A robot arm turns on its base, driven by a servo motor through one pair of spur gears and a 50 to 1 reducer behind them. We need the small gear, 300 a year, from a shop that can't grind teeth.

- Motor shaft: 19 mm, with a shoulder. The shaft ends 31.5 mm from that shoulder. Its key is 6 × 6 × 25 mm, sunk 3.5 mm, with its middle 16 mm from the shoulder.
- A washer screwed to the shaft's end must clamp the gear against the shoulder.
- Mating gear: 68 teeth, module 1.25, 20° pressure angle, 60 mm between centres. Its teeth lie from 16 to 31 mm from the shoulder.
- Backlash as cut: 0.12 mm, half of it from each gear.
- Torque 7.2 N m at peak, speed 3000 rpm, both directions, in grease.
- It turns in a bore of 44 mm.

Centre distance and mating gear leave no choice of teeth: 2 × 60 / 1.25 − 68 = 28. The tip diameter is 37.5 mm, 3.2 mm clear of the bore.

Peak tooth force is 7.2 / 0.0175 = 411 N. Over the shared 15 mm of face that bends the tooth root by about 62 MPa, which is little. Wear at 3000 rpm is what counts, so I take 16MnCr5, hobbed and case-hardened. The teeth stay as hobbed, each thinned by 0.06 mm.

The teeth are 17 mm wide, 1 mm past the mating gear at each side, so a small axial error costs no contact. The hub behind them is 31 mm across, just under the root diameter of 31.9, and the hob runs out over it freely. At the keyway's corners 2.8 mm of hub remains.

The whole gear is 32 mm long, 0.5 mm longer than the shaft in front of the shoulder, so the end washer presses on the gear and not on the shaft.

The part in CadQuery (millimetres):

```python
"""Pinion. The end at the motor shaft's shoulder is z = 179; the shaft's end lies toward smaller z."""

import math
import cadquery as cq

LEAD_IN = 0.5
MODULE = 1.25
PINION_TEETH = 28
BACKLASH = 0.06
PINION_Z = (147, 164, 179)
PINION_HUB = 31

SHAFT_D = 19
KEY_1 = (6, 25, 3.5)


def polar(r, angle):
    return r * math.cos(math.radians(angle)), r * math.sin(math.radians(angle))


def gear_outline(teeth, z):
    """Teeth of 20 degrees, the first on x. Each flank is drawn as one arc near the involute; the hob cuts the true one."""
    pitch = MODULE * teeth / 2
    base, root, tip = pitch * math.cos(math.radians(20)), pitch - 1.25 * MODULE, pitch + MODULE

    def involute(r):
        a = math.acos(min(base / r, 1))
        return math.tan(a) - a

    def half(r):
        return math.degrees((math.pi * MODULE - 2 * BACKLASH) / (4 * pitch) + involute(pitch) - involute(r))

    flank, step = (root, pitch - 0.2 * MODULE, tip), 360 / teeth
    outline = cq.Workplane("XY", origin=(0, 0, z))
    for k in range(teeth):
        rise, fall = ([polar(r, k * step + side * half(r)) for r in flank] for side in (-1, 1))
        outline = outline.lineTo(*rise[0]) if k else outline.moveTo(*rise[0])
        outline = outline.threePointArc(rise[1], rise[2]).lineTo(*fall[2]).threePointArc(fall[1], fall[0])
    return outline.close()


PINION_KEYWAY = SHAFT_D / 2 + 2.8  # DIN 6885

low, high, top = PINION_Z

# The blank stands 1 mm proud of the teeth, so that only its bevels trim them
blank = (
    cq.Workplane("XY", origin=(0, 0, low))
    .circle(MODULE * (PINION_TEETH + 2) / 2 + 1)
    .extrude(high - low)
    .edges("%CIRCLE")
    .chamfer(LEAD_IN + 1)
)
teeth = gear_outline(PINION_TEETH, low).extrude(high - low).intersect(blank)

hub = (
    cq.Workplane("XY", origin=(0, 0, high))
    .circle(PINION_HUB / 2)
    .extrude(top - high)
    .edges(">Z")
    .chamfer(LEAD_IN)
)

keyway = cq.Workplane("XY", origin=(0, 0, low)).box(
    PINION_KEYWAY, KEY_1[0], top - low, centered=(False, True, False)
)

# Both ends of the bore lie within this box, the teeth and the hub's rim outside it
bore_ends = cq.selectors.BoxSelector(
    (-SHAFT_D / 2 - 1, -SHAFT_D / 2 - 1, low - 1),
    (SHAFT_D / 2 + 1, SHAFT_D / 2 + 1, top + 1),
    boundingbox=True,
)

pinion = (
    teeth.union(hub)
    .faces(">Z")
    .workplane(origin=(0, 0, top))
    .hole(SHAFT_D)
    .edges("%CIRCLE")
    .edges(bore_ends)
    .chamfer(LEAD_IN)
    .cut(keyway)
)

result = pinion
```
